The underside of a robot's foot has an opening through which its first motor is serviced. This lid closes it against dust and oil mist.

- Opening Ø178, in a round recess of Ø203, 7 mm deep from the mounting face.
- Six M4 threads in the recess floor on Ø190, the first at 30°, then every 60°.
- Between lid and floor: a foam ring, 3 mm free, held at 2 mm by spacer rings of Ø7 round the screws.
- Button heads, 2.2 mm high; nothing may stand past the mounting face, which sits on a flat pedestal.
- No load but the foam's pressure.
- Taken off only with the robot lifted from its mount.
- 300 a year.

The recess sets the thickness: 7 mm less 2 for the foam and 2.2 for the screw heads leaves 2.8. I take 2 mm sheet, so the heads stay 0.8 mm inside the mounting face.

A flat disc of S235 is enough, laser cut with its holes in one pass and zinc plated against the damp under the foot. It needs no bend or rib, as the soft foam presses only lightly and the spacers take the screws' clamping force.

The disc is 202 mm across, half a millimetre clear of the recess all round, so it drops in without a fit. Six plain 4.5 mm holes on the 190 mm circle leave 3.75 mm to the edge.

The model, in CadQuery:

```python
"""Bottom plate. Its foam side is z = 0, 5 mm inside the mounting face; z points down, out of the foot."""

import math
import cadquery as cq

CLEAR = {3: 3.4, 4: 4.5, 5: 5.5, 6: 6.6}


def polar(r, angle):
    return r * math.cos(math.radians(angle)), r * math.sin(math.radians(angle))


def circle(pcd, angles):
    return [polar(pcd / 2, a) for a in angles]


def every(count, start=0):
    return [start + 360 * k / count for k in range(count)]


BOTTOM_D = 202
BOTTOM_T = 2
BOTTOM_BOLTS = circle(190, every(6, 30))

result = (
    cq.Workplane("XY")
    .circle(BOTTOM_D / 2)
    .pushPoints(BOTTOM_BOLTS)
    .circle(CLEAR[4] / 2)
    .extrude(BOTTOM_T)
)
```
